- A screw in an actuator must not turn back under load, but must turn freely when its motor drives it, in either direction. This coil does the gripping.
- It works inside a fixed, hardened, greased sleeve with a 48 mm bore, 21.4 mm long.
- Inside it turn a hub lobe, 41 mm across, and a gear claw, 38 mm across. The lobe lies in the 120° between the coil's two ends, and the claw outside them; each pushes on those ends.
- The load brings 11.9 N m through the lobe.
- Allowed drag when driven: about 0.2 N m.
- Friction with grease: take 0.07.
- 20,000 a year.

The grip of a coil in a bore grows exponentially with its turns, so a light preload is enough. Flat wire, 3 mm deep and 1.6 mm along the axis, packs 11.7 turns at 1.65 mm pitch into 20.9 mm, just inside the sleeve.

Free, the coil is 0.3 mm larger than the bore. That gives 2 × 206,000 × 3.6 × 0.3 / 45² = 220 N mm of drag. The turns multiply it by e^(2π × 11.7 × 0.07), about 170, to 37 N m against the 11.9 needed.

Both ends bend inward on a 3 mm radius into tangs with 6 mm straight, 120° apart. The lobe pushes them so that the coil opens and locks; the claw pushes the other way and winds it smaller.

The wire is coiled soft, hardened, then ground outside while wound down to its fitted size, so that every turn touches.

The model, in CadQuery:

```python
"""Brake spring. Flat wire on edge, drawn as it sits in the sleeve; free, its ground coil is 0.3 mm larger across."""

import cadquery as cq

DRUM_D = 48
WIRE_W, WIRE_T, COIL_PITCH, COILS, TANG_ANGLE, TANG_BEND, TANG_L = 3, 1.6, 1.65, 12, 60, 3, 6
COIL_R = (DRUM_D - WIRE_W) / 2
COIL_WRAP = 360 * COILS - 2 * TANG_ANGLE

height = COIL_PITCH * COIL_WRAP / 360

# the wire's rolled edges are drawn sharp
coil = cq.Wire.makeHelix(COIL_PITCH, height, COIL_R)
spring = (
    cq.Workplane("XZ")
    .center(COIL_R, 0)
    .rect(WIRE_W, WIRE_T)
    .sweep(cq.Workplane(obj=coil), isFrenet=True)
    .rotate((0, 0, 0), (0, 0, 1), TANG_ANGLE)
)

for angle, z, way in ((TANG_ANGLE, 0, -1), (-TANG_ANGLE, height, 1)):
    tip = (COIL_R - TANG_BEND - TANG_L, way * TANG_BEND, z)
    path = (
        cq.Workplane("XY", origin=tip)
        .hLine(TANG_L)
        .tangentArcPoint((TANG_BEND, -way * TANG_BEND))
    )
    tang = cq.Workplane("YZ", origin=tip).rect(WIRE_W, WIRE_T).sweep(path)
    spring = spring.union(tang.rotate((0, 0, 0), (0, 0, 1), angle))

result = spring
```
